In a twin-spindle air drill, this part joins a sliding feed shaft to the clamp cylinder beside it. The datum is the shaft's axis and its rear shoulder; left is seen from behind.

- Shaft: M10x1 end, 9 mm long, behind the 14 mm shoulder.
- Cylinder: 34.5 mm left, 23 mm up. Its block, 21 mm square, faces forward 2 mm behind the datum, with an M14x1 nose 9.5 mm long and a 3.5 mm nut.
- Draw bar: 8 mm, 31.1 mm up, sliding in an 8 x 10 x 6 mm bush. A 6 mm spindle passes 12.7 mm to each side.
- Depth stop: M5x0.5 screw, 20.7 mm up, its notched 11 mm head read from behind.
- The shaft runs inside a bar, whose top is 11 mm up and whose bore behind the datum is 15 mm. A slot, 15 mm wide with 4 mm corner radii, opens it from the datum to 23.5 mm back; the 7 mm flat of its front end is the rest stop. Travel is 13.7 mm.
- Forward loads: 890 N at the stop, 90 N at the cylinder.
- 1,000 yearly.

Everything here hangs on a post that must pass through a slot, so the post sets the strength. It is 7 mm wide and 9 mm deep along the tool. Just above the lug it sees (890 × 13.5 + 90 × 15.8) / 94.5 = 142 MPa in bending. At the arm's 6 mm depth it would see 320 MPa.

I mill it from free-cutting steel, which taps cleanly and wears slowly under a 0.5 mm pitch screw that is turned at every setting. Inside corners have a 2.2 mm radius for the cutter.

The 14 mm lug has 0.5 mm a side in the slot and in the bore, where it slides forward under the slot's corners, and the post's front face is the rest stop. The arm runs 2.5 mm above the bar and 2.6 mm below the left spindle. A thicker web steps forward to the cylinder's ear. That ear is 5.5 mm thick, so the nose still passes right through its nut. A shallow line beside the stop's head is the index mark.

The model, in FreeCAD:

```python
"""Bracket. Seen from behind, x is to the right and y is up; z runs to the rear.
The shaft's axis is at x = 0, y = -3.5, and its rear shoulder is at z = 3.5."""

from math import sqrt
import FreeCAD as App
import Part
from FreeCAD import Vector

HEAD_MODULE, DRIVE_TEETH, IDLER_TEETH, SPINDLE_TEETH = 0.8, 19, 24, 17
SPACING = 25.4  # rivet holes of a 5/16 in two-lug nutplate
IDLER_Z = HEAD_MODULE * (DRIVE_TEETH + IDLER_TEETH) / 2
PILOT_Z = IDLER_Z + sqrt((HEAD_MODULE * (IDLER_TEETH + SPINDLE_TEETH) / 2) ** 2 - (SPACING / 2) ** 2)
PILOT, IDLER, SHAFT, CYLINDER = (0, PILOT_Z), (0, IDLER_Z), (0, -3.5), (-34.5, 19.5)
BUSH_SEAT = 10
BRACKET_T = 5.5
BLOCK = 21
NOSE_HOLE = 14.2
BRACKET_WEB, ARM_FROM, ARM_T, ARM_LOW, ARM_HIGH, COLUMN_R = (-23.5, -18), 3.5, 6, 10, 22, 7.5
POST_W, POST_T, POST_TOP, LUG_R, INSIDE_R = 7, 9, 11, 7, 2.2
STOP_THREAD = 5
STOP_D = 11
TICK_W = 1
TICK_DEPTH = 0.3


def fillet_corners(shape, corners, radius):
    """Rounds the upright edges at the given corners of a plate that stands on z = 0."""
    middle = shape.BoundBox.ZMax / 2
    edges = [e for e in shape.Edges
             if any(e.CenterOfMass.distanceToPoint(Vector(x, y, middle)) < 0.01 for x, y in corners)]
    return shape.makeFillet(radius, edges)


(outer, inner), arm_to, ear = BRACKET_WEB, ARM_FROM + ARM_T, BLOCK - 2
height = ARM_FROM + POST_T
ear_left, ear_right = CYLINDER[0] - ear / 2, CYLINDER[0] + ear / 2
ear_top = CYLINDER[1] + ear / 2
neck = SHAFT[1] + sqrt(LUG_R ** 2 - (POST_W / 2) ** 2)  # where the post meets the lug

left = Part.makePolygon([Vector(x, y, 0) for x, y in (
    (-COLUMN_R, PILOT_Z), (-COLUMN_R, ARM_HIGH), (ear_right, ARM_HIGH), (ear_right, ear_top),
    (ear_left, ear_top), (ear_left, ARM_LOW), (-POST_W / 2, ARM_LOW), (-POST_W / 2, neck))])
lug = Part.Arc(Vector(-POST_W / 2, neck, 0), Vector(0, SHAFT[1] - LUG_R, 0), Vector(POST_W / 2, neck, 0)).toShape()
right = Part.makePolygon([Vector(x, y, 0) for x, y in (
    (POST_W / 2, neck), (POST_W / 2, ARM_LOW), (COLUMN_R, ARM_LOW), (COLUMN_R, PILOT_Z))])
top = Part.Arc(Vector(COLUMN_R, PILOT_Z, 0), Vector(0, PILOT_Z + COLUMN_R, 0), Vector(-COLUMN_R, PILOT_Z, 0)).toShape()
outline = Part.Wire(left.Edges + [lug] + right.Edges + [top])
bracket = Part.Face(outline).extrude(Vector(0, 0, height))

bracket = fillet_corners(bracket, [(ear_left, ARM_LOW), (ear_left, ear_top), (ear_right, ear_top)], 4)
corners = [(ear_right, ARM_HIGH), (-COLUMN_R, ARM_HIGH), *[(side * POST_W / 2, y) for side in (-1, 1) for y in (ARM_LOW, neck)]]
bracket = fillet_corners(bracket, corners, INSIDE_R)

for corner in ((inner, -40, ARM_FROM - 20), (outer - 80, -40, BRACKET_T),
               (-40, POST_TOP, arm_to), (-COLUMN_R - 80, -40, arm_to)):
    bracket = bracket.cut(Part.makeBox(80, 80, 20, Vector(*corner)))

for d, place in ((NOSE_HOLE, CYLINDER), (BUSH_SEAT, PILOT), (STOP_THREAD, IDLER), (10, SHAFT)):
    bracket = bracket.cut(Part.makeCylinder(d / 2, height, Vector(*place, 0)))

# the depth stop's index mark
tick_from, tick_to, tick_z = (STOP_D + TICK_W) / 2, COLUMN_R + 1, arm_to - TICK_DEPTH
low, high = IDLER_Z - TICK_W / 2, IDLER_Z + TICK_W / 2
sides = Part.makePolygon([Vector(tick_from, low, tick_z), Vector(tick_to, low, tick_z),
                          Vector(tick_to, high, tick_z), Vector(tick_from, high, tick_z)])
end = Part.Arc(Vector(tick_from, high, tick_z), Vector(tick_from - TICK_W / 2, IDLER_Z, tick_z),
               Vector(tick_from, low, tick_z)).toShape()
tick = Part.Face(Part.Wire(sides.Edges + [end])).extrude(Vector(0, 0, TICK_DEPTH))
bracket = bracket.cut(tick).removeSplitter()

result = bracket
Part.show(result)
```
